- Compound gear in the middle of a small greased drive train; 100,000 a year.
- Datum: its own axis; z = 0 on the Ø4.6 post it runs on.
- Turns freely on a fixed steel pin, Ø2. A Ø4.6 boss faces it from above at z 6.85.
- Driven by a 10-tooth nylon pinion, shift +0.3, 14.4 mm away, teeth from z 0 to 6.6.
- Drives a 52-tooth nylon gear, shift -0.3, 15.9 mm away, teeth from z 0.5 to 3.5.
- All teeth: module 0.5, 20°. Wanted: 4.8:1 in, 4.33:1 out.
- About 610 rpm running; 64 mN·m when the motor stalls.

The ratios and the mates' teeth fix the counts: 48 teeth to be driven, 12 to drive. The small set sits below, 4 mm long, and covers the full 3 mm face of the gear it drives. The large set lies above it from z 4 to 6.6, so it clears that gear by 0.5 mm.

At stall the small teeth carry 64 N·mm ÷ 3 mm = 21 N. With a form factor of about 0.3 that is 21 ÷ (3 × 0.5 × 0.3) = 47 MPa, acceptable for acetal in short stalls. Acetal also runs well against the nylon mates. The 12 teeth have a shift of +0.3, which thickens their roots; the 48 have -0.3 to suit their pinion.

Moulding gives both sets and the 2.15 mm bore in one core. A 1 mm recess thins the web. The gate sits on the hub at radius 3.05, outside the ring that can touch the boss. End play is 0.25 mm.

The part in FreeCAD (millimetres):

```python
"""Middle gear."""

import FreeCAD as App
import Part
from FreeCAD import Vector
from math import acos, cos, degrees, pi, radians, sin, tan

LEAD = 0.3  # lead-in of the bore
PIN_D = 2
RUN_PLAY = 0.15
RUN_D = PIN_D + RUN_PLAY
MODULE, PRESSURE, SHIFT, BACKLASH = 0.5, 20, 0.3, 0.12
MIDDLE_TEETH = 48
MIDDLE_PINION_TEETH = 12
HUB_D = 5
MIDDLE_WEB_R = 9.8
DEDENDUM = 1.4
MIDDLE_PINION_L = 4
MIDDLE_FACE = 2.6
SIDES = (-1, 1)


def polar(r, angle):
    return Vector(r * cos(radians(angle)), r * sin(radians(angle)), 0)


def turned(points):
    """A solid of revolution about z from (radius, height) corners."""
    corners = [Vector(r, 0, z) for r, z in points]
    profile = Part.Face(Part.makePolygon(corners + corners[:1]))
    return profile.revolve(Vector(0, 0, 0), Vector(0, 0, 1), 360)


def bore(d, mouth, end, lead=LEAD):
    """A cored hole with a lead-in at its mouth."""
    way = 1 if end > mouth else -1
    return turned([(0, mouth), (d / 2 + lead, mouth), (d / 2, mouth + way * lead), (d / 2, end), (0, end)])


def toothed(teeth, flank, root_r):
    """A gear's outline from the (radius, half angle) points of a flank; the first tooth lies along +x."""
    start_r, foot = flank[0]
    tip_r, tip = flank[-1]
    tooth = []
    for side in SIDES:
        curve = Part.BSplineCurve()
        curve.interpolate([polar(r, side * angle) for r, angle in flank])
        tooth.append(curve.toShape())
        if root_r < start_r:
            tooth.append(Part.LineSegment(polar(root_r, side * foot), polar(start_r, side * foot)).toShape())
    tooth.append(Part.Arc(*[polar(tip_r, side * tip) for side in (-1, 0, 1)]).toShape())
    tooth.append(Part.Arc(polar(root_r, foot), polar(root_r, 180 / teeth), polar(root_r, 360 / teeth - foot)).toShape())
    edges = [edge.rotated(Vector(0, 0, 0), Vector(0, 0, 1), 360 * k / teeth) for k in range(teeth) for edge in tooth]
    return Part.Face(Part.Wire(Part.sortEdges(edges)[0]))


def spur_outline(teeth, shift):
    """Involute teeth."""
    pitch_r = MODULE * teeth / 2
    base_r = pitch_r * cos(radians(PRESSURE))
    tip_r, root_r = pitch_r + MODULE * (1 + shift), pitch_r - MODULE * (DEDENDUM - shift)
    thick = MODULE * (pi / 2 + 2 * shift * tan(radians(PRESSURE))) - BACKLASH / 2

    def half_angle(r):
        roll = acos(min(base_r / r, 1))
        return degrees(thick / (2 * pitch_r) + involute(radians(PRESSURE)) - involute(roll))

    start_r = max(root_r, base_r)
    return toothed(teeth, [(r, half_angle(r)) for r in (start_r + (tip_r - start_r) * k / 4 for k in range(5))], root_r)


def involute(angle):
    return tan(angle) - angle


def spur(teeth, shift, low, high):
    outline = spur_outline(teeth, shift).translated(Vector(0, 0, low))
    return outline.extrude(Vector(0, 0, high - low))


top = MIDDLE_PINION_L + MIDDLE_FACE
gear = spur(MIDDLE_PINION_TEETH, SHIFT, 0, MIDDLE_PINION_L)
gear = gear.fuse(spur(MIDDLE_TEETH, -SHIFT, MIDDLE_PINION_L, top)).removeSplitter()
gear = gear.cut(turned([(HUB_D / 2 + 1, top), (HUB_D / 2 + 1.2, top - 1), (MIDDLE_WEB_R - 0.2, top - 1), (MIDDLE_WEB_R, top)]))
gear = gear.cut(bore(RUN_D, 0, top))

result = gear
Part.show(result)
```
